The square chamber of a benchtop vacuum oven is built from two equal halves, which meet along the middle of roof and floor, and a back wall. Design the half.

- Hold full vacuum, 0.101 MPa from outside, at up to 220 °C. Leaks must stay far below 0.1 mbar in 30 minutes.
- Chamber volume: at least 40 litres.
- At the front, a gasket grips the rim of a 300 mm square opening, 8 mm deep. A glass pane presses on it with 9.5 kN, shared by both halves.
- At the rear, a wall 306 mm square closes the chamber.
- Shelves 284 mm wide and 484 mm long stand inside. Their feet bear flat up to 138 mm from the centre line.
- A flat heater, 460 × 240 mm, lies centred across each outside face of the chamber.
- The chamber passes through a 324 mm square opening in the cabinet.
- Wiped with isopropanol.
- Two per oven, 800 a year.

Atmosphere tries to fold a square box at its corners, so the corners are bent and the long welds lie elsewhere. Each half is a U of 6 mm 304 plate, laser-cut and bent, 312 mm high outside and 508 mm long. Two of them enclose 300 × 300 × 508 mm, or 45.7 litres.

A sharp corner would see 0.101 × 306² / (2 × 6²) ≈ 131 MPa. The 12 mm inside radius lowers this to an estimated 116 MPa, still to be tested. Hot 304 yields at about 125 MPa, so the margin is thin. A 5 mm wall would reach 116 × 36/25 = 167 MPa and yield. At the seams, in the middle of roof and floor, bending is about half that of a sharp corner.

The radius also leaves a flat 276 mm wide inside and out: just enough for the shelf feet, and ample for the heaters.

The length leaves 16 mm for the shelves between gasket and back wall. The rim is ground flat for the gasket; the pane's load adds only 4750 / (612 × 6) ≈ 1.3 MPa.

The model, in FreeCAD:

```python
"""Liner half."""

import FreeCAD as App
import Part
from FreeCAD import Vector

BORE = 300
LONG = 508
WALL = 6
WALL_R = 12
HALF = BORE / 2 + WALL

rim_stock = 0


def rounded_block(half, r):
    """Block from the split plane out to half, with its two long outer edges rounded."""
    block = Part.makeBox(half, LONG + rim_stock, 2 * half, Vector(0, -rim_stock, -half))
    corners = [e for e in block.Edges
               if e.CenterOfMass.x > half - 0.01 and abs(e.CenterOfMass.z) > half - 0.01]
    return block.makeFillet(r, corners)


half = rounded_block(HALF, WALL_R + WALL).cut(rounded_block(BORE / 2, WALL_R))

result = half
Part.show(result)
```
